Inside a robot joint this shaft carries the motor's rotor and drives the reducer, at up to 2020 rpm and 9 Nm. From its output end, a 6005 bearing sits at 0 to 12 mm, a wave generator with a 30 mm bore and a 4 mm key at 13 to 28.5 mm, a 32 mm lip seal at 34.3 to 41.3 mm with its lip at 35 mm, and a second 6005 at 44.5 to 56.5 mm. The rotor's hub is pressed on a 25 mm seat from there to 105 mm, with an M3 set screw at 103.25 mm. At assembly the other end goes first through the seal, which is already in its housing. A fixed-length wire tube 15 mm across runs through the middle and must not touch. The seal holds in the reducer's grease. 10,000 shafts are needed a year.

The wire tube makes the shaft hollow. An 18 mm bore leaves 1.5 mm all round it, and the remaining 3.5 mm wall at the 25 mm seats sees only 4 MPa of shear at 9 Nm.

It is turned from quenched and tempered 42CrMo4 bar. At 30 to 35 HRC that is too soft under a seal's lip at 3.4 m/s, so the seal's track is induction hardened to at least 45 HRC. The seats and the track are then ground. Diameters step up from both ends to a 34 mm collar, 2 mm thick, against which the wave generator stops. Each part therefore goes on from its own end.

The bearing seats are k5. The keyway is cut 2.5 mm deep and leaves 3.5 mm over the bore. Behind the 32 mm track a cone 4 mm long falls to 29 mm. It opens the seal's lip as the shaft goes in, and its end is the shoulder for the second bearing. A flat 0.5 mm deep takes the set screw, so that its burr can't score the seat.

CAD program (CadQuery, mm):

```python
"""Large motor shaft. z = 0 is the housing's output face, and the shaft's output end lies at z = 3.5."""

import cadquery as cq

LEAD = 0.5  # lead-in chamfer
CAM_GRIP = 0.03
FLANGE_FLOOR = 4
PRELOAD_GAP = 1.5
SHAFT_FLAT = 0.5
SHAFT_FLAT_WIDTH = 4
HUB_COLLAR_HEIGHT = 4.5
SEAL_CONE = 4  # length of the shaft's lead-in for the lip seal; each size's "seal_lead" comes off the diameter, as ISO 6194-1 asks
KEY, KEY_LENGTH, KEY_DEPTH = 4, 8, 2.5  # DIN 6885 A


class Size:
    """One size of joint module. Its z runs from the housing's output face toward the lid, its x into the side port."""

    def __init__(self, floor, race_width, brim, spline_width, bearing, seal, seal_lead, cam_bore, shaft_bore, bulkhead_thick, stack, winding):
        self.seal, self.seal_lead = seal, seal_lead
        self.cam_bore, self.shaft_bore = cam_bore, shaft_bore
        self.seat, _, self.bearing_width = bearing
        self.front_bearing = floor + FLANGE_FLOOR + PRELOAD_GAP
        self.spline = self.front_bearing + self.bearing_width - 0.5
        self.race = self.spline + spline_width
        self.deck = self.race + race_width + brim
        self.cam, self.collar = self.spline + 1.5, self.race + 3
        self.bulkhead = self.deck + bulkhead_thick
        self.hub = self.bulkhead - 1.5
        self.rear_bearing = self.hub - self.bearing_width
        self.stator = self.bulkhead + 1 + winding
        self.stator_top = self.stator + stack
        self.spring_seat = self.stator_top + HUB_COLLAR_HEIGHT
        self.shaft_end, self.set_screw = self.spring_seat - 0.5, self.spring_seat - HUB_COLLAR_HEIGHT / 2


LARGE = Size(floor=-2, race_width=24, brim=3.5, spline_width=14,
             bearing=(25, 47, 12), seal=(32, 50, 7), seal_lead=3, cam_bore=30, shaft_bore=18, bulkhead_thick=5,
             stack=36, winding=6)


def shaft_profile(s):
    """Bearing seats k5, the wave generator's seat, its collar, and the lip seal's track with the cone that opens the lip."""
    seat, cam, track, bore = (s.seat + 0.01) / 2, (s.cam_bore + CAM_GRIP) / 2, s.seal[0] / 2, s.shaft_bore / 2
    start, step, collar = s.front_bearing, s.front_bearing + s.bearing_width, s.seal[0] / 2 + 1
    return [(bore, start), (seat - LEAD, start), (seat, start + LEAD), (seat, step), (cam - 0.3, step), (cam, step + 0.3), (cam, s.collar),
            (collar, s.collar), (collar, s.collar + 2), (track, s.collar + 2), (track, s.rear_bearing - SEAL_CONE), (track - s.seal_lead / 2, s.rear_bearing),
            (seat, s.rear_bearing), (seat, s.shaft_end - LEAD), (seat - LEAD, s.shaft_end), (bore, s.shaft_end)]


def key_place(s):
    return cq.Plane((s.cam_bore / 2 - KEY_DEPTH, 0, (s.cam + s.collar) / 2 - 0.3), (0, 0, 1), (1, 0, 0))


s = LARGE

key = cq.Workplane(key_place(s)).slot2D(KEY_LENGTH, KEY).extrude(KEY)
flat = (
    cq.Workplane("XY")
    .box(2, s.seat, SHAFT_FLAT_WIDTH, centered=(False, True, True))
    .translate((s.seat / 2 - SHAFT_FLAT, 0, s.set_screw))
)

shaft = (
    cq.Workplane("XZ")
    .polyline(shaft_profile(s))
    .close()
    .revolve(360, (0, 0), (0, 1))
    .cut(key)
    .cut(flat)
)

result = shaft
```
